Between a robot's iron crank and the rod that it drives, a ring must hold the rod's bearing 4 mm off the crank's face. A 20 mm pin with an M16 x 1.5 nut clamps crank, ring and the bearing's inner ring together. The crank offers a faced pad 36.5 mm across. The bearing's inner ring has a face 26 mm across. Round it lies a seal, set back 0.5 mm from that face. The bearing's outer ring starts at 36 mm diameter and turns with the rod. From 2 mm off the crank outward, the rod surrounds the ring with a 37 mm hole. At the drive's peak the rod pulls and pushes with 11.6 kN, 19 mm out from the crank's face, and so tries to tilt the pin. One is used in each of 100 robots a year.

The two faces have different neighbours, so they get different diameters. On the crank the ring is 36 mm across, as wide as the pad allows. That spreads the clamping force over about 670 mm² of iron and gives the pin a broad foot against tilting. Toward the bearing the last millimetre tapers to 28 mm, so that the ring touches only the inner ring and stays clear of seal and outer ring. It overhangs the seal by 1 mm all round, and the seal's setback keeps them 0.5 mm apart.

The wide part reaches 1 mm into the rod's 37 mm hole and leaves a gap of 0.5 mm all round, which hinders dirt.

It is turned and bored from C45 bar and faced to 4 mm. The bore is 20.1 mm, loose on the pin, because the pin locates the bearing and the ring only has to be flat and parallel.

CAD program (CadQuery, mm):

```python
"""Rod spacer."""

import cadquery as cq

LEAD_IN = 0.5
ROD_BEARING = (20, 42, 30)
ROD_SPACER = 4


def make_rod_spacer():
    """Its broad face lies on the crank, its narrow one on the bearing's inner ring."""
    bore = (ROD_BEARING[0] + 0.1) / 2
    return (
        cq.Workplane("XZ")
        .polyline(
            [
                (bore + LEAD_IN, 0),
                (18, 0),
                (18, ROD_SPACER - 1),
                (14, ROD_SPACER),
                (bore + LEAD_IN, ROD_SPACER),
                (bore, ROD_SPACER - LEAD_IN),
                (bore, LEAD_IN),
            ]
        )
        .close()
        .revolve(360, (0, 0, 0), (0, 1, 0))
    )


result = make_rod_spacer()
```
